- A wheel drive (gearbox, motor and wheel) is bolted to the end of a rigid axle; this part is the axle's side of that joint.
- Datum: wheel's axis, on the drive's flat back.
- Drive: M8 threads 132 ahead and behind, 38 below and 68 above; two 10 mm dowels 132 ahead and behind, 12 above.
- Keep clear of 10 mm screw heads 118 ahead and behind, 62 below, and 141 ahead and behind, 112 above, and of the motor, from 113 above.
- Axle: two cross plates, inner faces 292 apart, and a top sheet between them, from 54 below to 42 above.
- The wheel's middle is 237 outboard. Loads there: 4.6 kN upward, 6.1 kN fore and aft, 298 N m of drive torque.
- The drive is heavy and must be changed in the field.
- Mud, stones. 800 a year.

The upward wheel load tips the drive's top inward with 4.6 kN x 237 mm = 1.09 kN m. If it tips about the axle's top edge, the lower bolts have a lever of 80 mm and take about 6.8 kN each. Two ears rise above that edge, to 84 mm, to reach the upper bolts; between the ears the plate ends at 48 mm, well under the motor.

I cut it flat from 6 mm S355 and weld it between the cross plates. Dowels carry the drive while the bolts go in. One hole is 10.3 mm round. The other is a slot 2 mm longer that lies along the line between them, so small errors don't jam them. The round one may take the whole 6.1 kN: 6,100 / (10 x 6) = 102 MPa of bearing pressure.

An opening of 220 x 64 mm saves about 0.6 kg and leaves about 16 mm or more beside the holes. The bolts have 9 mm holes.

The model, in CadQuery:

```python
"""End plate."""

import cadquery as cq

TYRE_R = 280
WEB_SPAN = 292
BOX_BOTTOM = 226
BOX_TOP = 322
END_PLATE = 6
MOUNT_X = 132
MOUNT_BOLTS = [(s * MOUNT_X, y) for s in (-1, 1) for y in (-38, 68)]
MOUNT_DOWELS, MOUNT_DOWEL = [(-MOUNT_X, 12), (MOUNT_X, 12)], (10, 24)


def both(half):
    """A symmetric outline from its right half."""
    return [*half, *[(-p[0], *p[1:]) for p in reversed(half)]]


(x, y), ear, top, d = MOUNT_BOLTS[-1], 16, BOX_TOP - TYRE_R, MOUNT_DOWEL[0] + 0.3
window = (
    cq.Workplane("XY", origin=(0, -8, 0))
    .rect(220, 64)
    .extrude(-END_PLATE)
    .edges("|Z")
    .fillet(24)
)
plate = (
    cq.Workplane("XY")
    .polyline(both([(WEB_SPAN / 2, BOX_BOTTOM - TYRE_R), (WEB_SPAN / 2, y + ear), (x - ear, y + ear), (x - 3.5 * ear, top + 6)]))
    .close()
    .extrude(-END_PLATE)
    .cut(window)
    .pushPoints(MOUNT_BOLTS)
    .hole(9)
    .pushPoints(MOUNT_DOWELS[:1])
    .hole(d)
    .pushPoints(MOUNT_DOWELS[1:])
    .slot2D(d + 2, d)
    .cutBlind(-END_PLATE)
)

result = plate
```
